We need the sheet for a servo motor's stator stack, about 37 mm long, with twelve tooth coils round a ten-pole rotor of 34.8 mm. The stack is shrunk into a 56 mm aluminium bore that eases when hot, and must pass on 4.45 N·m; a 2 mm radial pin reaches in to 27 mm from the axis. A bearing of 35 mm passes through the stack at assembly.

Each coil has 47 turns of 0.475 mm wire, laid by a needle over 0.31 mm liners, and finished neighbours stand only 0.7 mm apart. An insulator with a 1 mm peg sits on both ends of every tooth, 25.6 mm from the axis. The field alternates at 250 Hz at rated speed and 583 Hz at most. With 105 sheets to a motor, the yearly need is 10.5 million.

The needle decides this sheet. With coils 0.7 mm apart, a closed ring leaves it no lane. The yoke is therefore sheared through behind each slot up to a 0.55 mm hole, and a hinge 0.5 mm thick remains at the rim. At one joint the hinge is punched away, so the ring opens into a straight chain, is wound, and rolls shut again.

Stamping suits millions of flat pieces. The sheet is M270-35A, 0.35 mm thick to limit eddy losses at 250 Hz and above, with bonding varnish to hold the stack.

The outside is 56.08 mm, 0.08 over the housing's bore. The inside is 35.6 mm, which gives an air gap of 0.4 mm and lets the bearing past with 0.3 mm a side. The teeth are 5 mm wide, with 2.2 mm between their tips. A notch 2.2 wide and 1.3 deep takes the pin, which holds the torque if heat eases the fit. Holes of 1.2 mm locate the insulators' pegs.

CAD program (build123d, mm):

```python
"""Stator lamination."""

import math
from build123d import *

SHEET_T = 0.35
STATOR_D, STATOR_BORE = 56.08, 35.6  # a shrink fit in the housing; the front bearing passes the bore
TEETH, TOOTH_W, TOOTH_ROOT = 12, 5, 24.6
TOOTH_NECK, TIP_T, SLOT_MOUTH, SLOT_R = 19.1, 0.7, 2.2, 0.3
SLOT_ANGLE = 360 / TEETH
HINGE_T, HINGE_HOLE_D, JOINT_GAP = 0.5, 0.55, 0.02
HINGE_HOLE_R = (STATOR_D - HINGE_HOLE_D) / 2 - HINGE_T
OPEN_JOINT = 255
PEG_CIRCLE_R = 25.6
PEG_HOLE_D = 1.2
NOTCH_W, NOTCH_DEPTH, NOTCH_R = 2.2, 1.3, 0.2  # on top, for the pin


def slope(angle):
    return math.tan(math.radians(angle))


def polar(r, angle):
    return (r * math.cos(math.radians(angle)), r * math.sin(math.radians(angle)))


def slot_flank():
    """Half a slot beside the tooth on +x: tip corner, neck, root, and the middle of the slot's back."""
    tip_r = STATOR_BORE / 2 + TIP_T
    tip = polar(tip_r, SLOT_ANGLE / 2 - math.degrees(math.asin(SLOT_MOUTH / 2 / tip_r)))
    return [tip, (TOOTH_NECK, TOOTH_W / 2), (TOOTH_ROOT, TOOTH_W / 2), (TOOTH_ROOT, TOOTH_ROOT * slope(SLOT_ANGLE / 2))]


def slot_outline():
    """A whole slot, about +x, from one tip corner round to the other."""
    half = [Vector(p).rotate(Axis.Z, -SLOT_ANGLE / 2) for p in slot_flank()]
    return [(p.X, p.Y) for p in half] + [(p.X, -p.Y) for p in half[-2::-1]]


mouth = STATOR_BORE / 2 - 1
with BuildSketch() as slot:
    Polygon((mouth, -SLOT_MOUTH / 2), *slot_outline(), (mouth, SLOT_MOUTH / 2), align=None)
    fillet(slot.vertices().sort_by(Axis.X)[-3:], SLOT_R)
    # the yoke is sheared through behind each slot, up to the hinge
    with Locations((HINGE_HOLE_R, 0)):
        Rectangle(HINGE_HOLE_R - TOOTH_ROOT, JOINT_GAP, align=(Align.MAX, Align.CENTER))
        Circle(HINGE_HOLE_D / 2)
with BuildPart() as lamination:
    with BuildSketch():
        Circle(STATOR_D / 2)
        Circle(STATOR_BORE / 2, mode=Mode.SUBTRACT)
        with PolarLocations(0, TEETH, SLOT_ANGLE / 2):
            add(slot.sketch, mode=Mode.SUBTRACT)
        with PolarLocations(STATOR_D / 2, 1, OPEN_JOINT):
            Rectangle(2 * HINGE_T + HINGE_HOLE_D, HINGE_HOLE_D, mode=Mode.SUBTRACT)  # here the hinge is punched away
        with PolarLocations(PEG_CIRCLE_R, TEETH):
            Circle(PEG_HOLE_D / 2, mode=Mode.SUBTRACT)
        with Locations((0, STATOR_D / 2)):
            RectangleRounded(NOTCH_W, 2 * NOTCH_DEPTH, NOTCH_R, mode=Mode.SUBTRACT)  # the pin in it takes the torque if heat eases the shrink fit
    extrude(amount=SHEET_T)

result = lamination.part
```
